Design the sound-absorbing slab for the service doors of a generator enclosure. Three doors a set use it, 600 slabs a year. Some doors hang on the left and some on the right.

Positions are from the hinge seam (x) and the door's mid-height (z); depth is from the inner face of the door's skin.

- **Hinge nuts:** reach to x = 47.
- **Door frame:** stiffening rails begin at z = ±632, and the folded edge on the latch side at x = 860.
- **Latch:** its nuts begin at x = 736 and reach z = ±53. Its pawl passes over the door's edge to catch behind the post.
- **Holding:** six split pins, 3 mm square, at x = 190 and 690, z = 0 and ±520. Their prongs are bent over a 0.5 mm perforated sheet that covers the slab.
- **Depth:** a breaker handle begins 75 mm in.
- **Heat:** behind one of the doors are a turbocharger, at 500 °C, and its oil pipes.
- The doors get slammed, and the lining must not sag.

Slamming decides the material. Loose fibre would settle toward the bottom of the door, while foam keeps its shape. It also closes round a pin that is pushed through it, so the slab needs no pin holes.

Foam can burn, though, and ordinary foam must not hang beside the turbocharger and its oil pipes. All the slabs are therefore cut from open-cell, flame-retardant foam, UL 94 HF-1, so that any of them can go behind any door.

The slab is routed from sheet foam, 760 × 1,240 × 60 mm. It runs from x = 60 to 820, which leaves 13 mm to the hinge nuts, and it ends 12 mm short of the stiffening rails. At 60 mm it is a quarter of a wavelength thick at 340 / (4 × 0.06) = 1,400 Hz. With its cover sheet it still clears the breaker handle by more than 10 mm.

The latch needs a notch 160 mm high and 105 mm deep, with 20 mm corners. It leaves 21 mm beside the latch's nuts for a spanner. The notch is open at the slab's edge because the pawl has to reach out to the post.

It lies at mid-height, so the same slab turned over fits a door hung on the other side.

The part in build123d (millimetres):

```python
"""Door foam: open-cell, flame-retardant, UL 94 HF-1.

Origin: the slab's middle, 440 from the hinge seam and at the door's mid-height, on the inner face of the skin.
x runs toward the latch, y along the door's height, z into the enclosure.
"""

import math
from build123d import *

WIDTH = 1500
DECK = 400  # top of the skid, foot of the canopy
ROOF_H = 40
PLENUM_W, NARROW_W, BAY_W, POST_W = 1010, 500, 885, 250
BAY_X = (PLENUM_W + NARROW_W, PLENUM_W + NARROW_W + BAY_W + POST_W)
INTAKE_X = BAY_X[1] + BAY_W
SILL_H = 110
BAY_H = 1410
SKIN = 1.5
BOW_W = 50
BOW_FLANGE = 20
BOW_PITCH = 370
WOOL = 60
PIN_D = 3
PIN_INSET = 100
LINING_CORNER = 20
DOOR_PIN_INSET = 130
PIN_SPAN = 500
LINING = {"Plenum": (880, 1820, 3), "Narrow": (400, 1820, 4), "Intake": (640, 1820, 3), "End": (1200, 1820, 3),
          "Header": (785, 300, 1), "Roof": (1100, 1280, 3), "Door": (760, 1240, 3), "Window door": (760, 1240, 3)}
SLABS = {kind: f"{kind} {'foam' if kind.lower().endswith('door') else 'wool'}" for kind in LINING}  # foam does not slump in a door
DOOR_Z = DECK + SILL_H + BAY_H / 2
DOOR_LINING_X = 440
LATCH_X = 790
LATCH_W = 135
LATCH_H = 132
WINDOW_X = 3112
WINDOW_Z = 1544
WINDOW_W = 365
WINDOW_H = 310
WINDOW_AT = (INTAKE_X - WINDOW_X, DOOR_Z - WINDOW_Z)  # the right-hand door is a left-hand one turned over
PLANES = {"X": Plane.YZ, "Y": Plane.XZ, "Z": Plane.XY}
RIGHT, FAR, UP = Vector(1, 0, 0), Vector(0, 1, 0), Vector(0, 0, 1)
WAYS = {"X": RIGHT, "Y": FAR, "Z": UP}
CUT = Mode.SUBTRACT


def grid(pitch, count=(2, 2), centre=(0, 0)):
    return [(centre[0] + (i - (count[0] - 1) / 2) * pitch[0], centre[1] + (k - (count[1] - 1) / 2) * pitch[1])
            for i in range(count[0]) for k in range(count[1])]


def rounded_path(points, radii, closed):
    """Lines through the points, with an arc of the given radius at each corner."""
    corners = []
    for k, (here, radius) in enumerate(zip(points, radii)):
        if not radius:
            corners.append((here,))
            continue
        back, ahead = (points[k - 1] - here).normalized(), (points[(k + 1) % len(points)] - here).normalized()
        half = math.acos(back.dot(ahead)) / 2
        crown = here + (back + ahead).normalized() * (radius / math.sin(half) - radius)
        corners.append((here + back * radius / math.tan(half), crown, here + ahead * radius / math.tan(half)))
    edges = []
    for corner, following in zip(corners, corners[1:] + [corners[0] if closed else corners[-1]]):
        if len(corner) == 3:
            edges.append(Edge.make_three_point_arc(*corner))
        if (following[0] - corner[-1]).length > 1e-6:
            edges.append(Edge.make_line(corner[-1], following[0]))
    return Wire(edges)


def outline(points):
    """A sketch with corners (u, v) or (u, v, radius)."""
    return Face(rounded_path([Vector(*p[:2]) for p in points], [p[2] if len(p) > 2 else 0 for p in points], True))


def rect(w, h, radius=0):
    return outline([(u * w / 2, v * h / 2, radius) for u, v in ((-1, -1), (1, -1), (1, 1), (-1, 1))])


def pattern(sketch, places):
    return [Pos(*place) * sketch for place in places]


def pad(axis, sketches, start, end, mode=Mode.ADD):
    """Extrudes one sketch or several along an axis, from start to end."""
    place = Pos(WAYS[axis] * start) * PLANES[axis].location
    faces = [place * sketch for sketch in (sketches if isinstance(sketches, list) else [sketches])]
    extrude(faces, amount=abs(end - start), dir=WAYS[axis] * math.copysign(1, end - start), mode=mode)


def pocket(axis, sketches, start, end):
    pad(axis, sketches, start, end, CUT)


def lining_pins(kind):
    width, height, rows = LINING[kind]
    span = width - 2 * (DOOR_PIN_INSET if SLABS[kind].endswith("foam") else PIN_INSET)
    fields = math.ceil((span - 2 * PIN_INSET) / PIN_SPAN)  # the narrowest has one line of pins down its middle
    return grid((span / max(fields, 1), (height - 2 * PIN_INSET) / max(rows - 1, 1)), (fields + 1, rows))


def lining_openings(kind):
    """Middle and size of what is cut out for a latch and a window."""
    latch = ((LATCH_X - DOOR_LINING_X, 0), (LATCH_W + 15, LATCH_H + 28))
    window = ((WINDOW_AT[0] - DOOR_LINING_X, -WINDOW_AT[1]), (WINDOW_W + 10, WINDOW_H + 10))
    return {"Door": [latch], "Window door": [latch, window]}.get(kind, [])


kind = "Door"

with BuildPart() as slab:
    pad("Z", rect(*LINING[kind][:2]), 0, WOOL)
    for middle, size in lining_openings(kind):
        pocket("Z", Pos(*middle) * rect(*size, LINING_CORNER), 0, WOOL)
    if kind == "Roof":  # grooves for the bows
        pocket("Z", pattern(rect(BOW_W + 2 * BOW_FLANGE, WIDTH), grid((BOW_PITCH, 0), (2, 1))), 0, ROOF_H - SKIN)
    if SLABS[kind].endswith("wool"):  # foam closes round a pin, wool does not
        pocket("Z", pattern(rect(PIN_D, PIN_D), lining_pins(kind)), 0, WOOL)

result = slab.part
```
